Needed: 50,000 swivelling forks a year for the rear caster of a small indoor robot car. Datum: swivel axis at x = y = 0, mounting plate's top at z = 0, roller toward +x.

1. Sixteen 3 mm balls run under the plate at 8.5 mm radius, with their centres at z = −2.3. The fork forms their lower race.
2. A fixed 5.2 mm rivet passes the centre. A 12 mm washer on it has its top at z = −4.2 and stops the fork from dropping.
3. Roller: 25 mm diameter, 14 mm over its hub, axis at x = 15, z = −20.5. The floor is at z = −33.
4. Axle: 5 mm in diameter, reduced to 4 mm where it passes the −y side.
5. Mounting screw heads reach down to z = −2.8 outside a radius of 16 mm.
6. Load: 3 N at the roller.

Race, crown and both ears can come from one piece of sheet, which keeps the axle square to the swivel. DC01 steel, 1 mm thick, draws well; the part is blanked, drawn, trimmed from the side and pierced, then zinc plated.

The crown is a 26 mm round cup with its top at z = −2.9. A pressed groove, 0.9 mm deep and with a 1.6 mm radius, carries the 1.5 mm radius balls. At 3 N the race can stay soft. The crown's underside is at −3.9, so the fork has 0.3 mm of play over the washer.

Toward the roller the cup narrows to 16.4 mm outside and 14.4 mm inside, which leaves 0.2 mm on each side of the hub. The ears are rounded at 4 mm radius round the axle and end 8.5 mm above the floor. Their holes differ, 5.2 and 4.2 mm, to suit the stepped axle. In front the skirt is trimmed at z = −6.5. The centre hole is 5.4 mm and turns freely round the rivet.

CAD program (CadQuery, mm):

```python
"""Caster fork."""

from math import acos, atan2, cos, degrees, hypot, radians, sin, tan
import cadquery as cq

TYRE_D = 67
CASE_H = 23
RUN = 0.2
SLIP = 0.1
STANDOFF_L = 12
PLATE_T = 0.8
BALL_D = 3
RACE_R = 8.5
GROOVE_R = 1.6
RACE_SLOPE = 35
FORK_GROOVE = 0.9
FORK_T, FORK_D, FORK_W, FORK_EDGE_R, FORK_WAIST_R = 1, 26, 16.4, 2, 3
FORK_SKIRT_Z, FORK_KNEE_X, FORK_BACK_X, EAR_R, TRAIL = -6.5, -9, 13.5, 4, 15
RIVET_D = 5.2
AXLE_TENON_D = 4
AXLE_D = 5
ROLLER_D = 25
FORK_TOP = -PLATE_T - BALL_D + FORK_GROOVE
AXLE_Z = TYRE_D / 2
DECK_Z = AXLE_Z + CASE_H / 2
CASTER_Z = DECK_Z - STANDOFF_L
ROLLER_Z = ROLLER_D / 2 - CASTER_Z


def polar(radius, angle):
    return radius * cos(radians(angle)), radius * sin(radians(angle))


def slope(angle):
    return tan(radians(angle))


def race_run(depth, radius):
    """Half the width of the vee that a race's round bottom lies in."""
    vee = depth + radius * (1 / cos(radians(RACE_SLOPE)) - 1)
    return vee / slope(RACE_SLOPE)


def race_arcs(depth):
    """The three bends of the race, at a depth into the sheet: start, middle and end of each."""
    bend_r = 1.8 * FORK_T
    reach = race_run(FORK_GROOVE, GROOVE_R) + bend_r * slope(RACE_SLOPE / 2)
    bend_z = FORK_TOP - bend_r
    groove_z = FORK_TOP - FORK_GROOVE + GROOVE_R
    bends = [
        (RACE_R - reach, bend_z, bend_r - depth, 90, 90 - RACE_SLOPE),
        (RACE_R, groove_z, GROOVE_R + depth, 270 - RACE_SLOPE, 270 + RACE_SLOPE),
        (RACE_R + reach, bend_z, bend_r - depth, 90 + RACE_SLOPE, 90),
    ]
    arcs = []
    for x, z, radius, start, end in bends:
        offsets = [polar(radius, angle) for angle in (start, (start + end) / 2, end)]
        arcs.append([(x + dx, z + dz) for dx, dz in offsets])
    return arcs


def fork_block(inset, depth):
    """A round crown with a narrow tail: the fork's outside, or with an inset its room."""
    length = 2 * TRAIL - inset
    return (
        cq.Workplane("XY", origin=(0, 0, FORK_TOP - inset))
        .circle(FORK_D / 2 - inset)
        .extrude(-depth)
        .moveTo(length / 2, 0)
        .rect(length, FORK_W - 2 * inset)
        .extrude(-depth)
        .edges("|Z")
        .edges("<X")
        .fillet(FORK_WAIST_R + inset)
        .faces(">Z")
        .edges("not >X")
        .fillet(FORK_EDGE_R - inset)
    )


CROWN_FLAT_R = FORK_D / 2 - FORK_EDGE_R - SLIP / 2


def pressed_crown():
    """The pressed sheet of the crown with its ball race."""
    section = cq.Workplane("XZ").moveTo(0, FORK_TOP)
    for start, middle, end in race_arcs(0):
        section = section.lineTo(*start).threePointArc(middle, end)
    section = section.lineTo(CROWN_FLAT_R, FORK_TOP).lineTo(CROWN_FLAT_R, FORK_TOP - FORK_T)
    for start, middle, end in reversed(race_arcs(FORK_T)):
        section = section.lineTo(*end).threePointArc(middle, start)
    return section.lineTo(0, FORK_TOP - FORK_T).close().revolve(360, (0, 0, 0), (0, 1, 0))


def fork_form():
    """The drawn cup with its ball race, before it is trimmed."""
    opening = cq.Workplane("XY").circle(CROWN_FLAT_R).extrude(FORK_T + BALL_D - FORK_TOP, both=True)
    return (
        fork_block(0, CASTER_Z)
        .cut(fork_block(FORK_T, CASTER_Z))
        .cut(opening)
        .union(pressed_crown())
    )


def ear_tangent(point, side):
    """Where a line from the point touches the ear round the axle."""
    dx, dz = point[0] - TRAIL, point[1] - ROLLER_Z
    x, z = polar(EAR_R, degrees(atan2(dz, dx) + side * acos(EAR_R / hypot(dx, dz))))
    return TRAIL + x, ROLLER_Z + z


AXLE_HOLES = {1: AXLE_D + RUN, -1: AXLE_TENON_D + RUN}

front, back = (FORK_KNEE_X, FORK_SKIRT_Z), (FORK_BACK_X, FORK_TOP - FORK_EDGE_R - FORK_T)
side_view = (
    cq.Workplane("XZ")
    .moveTo(*ear_tangent(front, 1))
    .lineTo(*front)
    .lineTo(-FORK_D, FORK_SKIRT_Z)
    .lineTo(-FORK_D, 0)
    .lineTo(FORK_BACK_X, 0)
    .lineTo(*back)
    .lineTo(*ear_tangent(back, -1))
    .threePointArc((TRAIL, ROLLER_Z - EAR_R), ear_tangent(front, 1))
    .close()
    .extrude(FORK_D, both=True)
)
fork = fork_form().intersect(side_view)
for side, hole in AXLE_HOLES.items():
    fork = fork.cut(
        cq.Workplane("XZ", origin=(TRAIL, side * FORK_W / 2, ROLLER_Z))
        .circle(hole / 2)
        .extrude(2 * FORK_T, both=True)
    )
fork = fork.cut(cq.Workplane("XY").circle((RIVET_D + RUN) / 2).extrude(-2 * BALL_D))

result = fork
```
